The idle end of a robot vacuum's brush roller turns at 1,250 rpm on a 3 mm steel pin, and this part is its bearing. Measured outward from the felt washer on the roller's end, the pin reaches 5.5 mm. The housing's wall starts at 2.2 mm and has a slot 9.2 mm wide, open below, with 3 mm corner radii at its top; the slot's end wall is at 8.4 mm. A clip-on guard closes it 4.5 mm below the pin's axis. The bearing comes out downward with the roller, and the owner pulls it off by hand to clear hair. It carries about 3 N in use and 13 N in a jam, amid dust and hair, with no oil. 60,000 are made a year.

Running dry on steel points to acetal, and at this size one moulded piece can be bush, holder and hair shield together.

The body is a 9 mm square with 3 mm corners. It slides up into the slot with 0.2 mm of play and can't turn with the pin. Its bore is 3.2 mm, and blind, so dirt can't enter from outside. With 5.4 mm of pin inside, 3 N gives 3 / (3 x 5.4) = 0.19 MPa at a rubbing speed of 0.2 m/s. The product, 0.04 MPa m/s, is well within what dry acetal bears. A jam raises the pressure to 0.8 MPa, but the roller then stands still.

A flange 16 mm across and 1.4 mm thick faces the felt. It covers the slot's edge against hair and gives fingers something to pull on. The gate is on the flange's rim, away from the bore and the square.

The model, in CadQuery:

```python
"""Roller cap. Its z runs outward along the pin's axis, from the flange's inner face, which lies 0.1 outward of the felt."""

import cadquery as cq

DRAFT = 0.6
PLAY = 0.2

CAP_X = (-87.5, -79.6)
CAP_SIDE = 9

length = CAP_X[1] - CAP_X[0]

flange = cq.Workplane("XY").circle(16 / 2).extrude(1.4)
boss = (
    cq.Workplane("XY")
    .workplane(offset=1.4)
    .placeSketch(cq.Sketch().rect(CAP_SIDE, CAP_SIDE).vertices().fillet(3))
    .extrude(length - 1.4, taper=DRAFT)
)
bore = cq.Workplane("XY").circle((3 + PLAY) / 2).extrude(length - 1.4)

result = flange.union(boss).cut(bore)
```
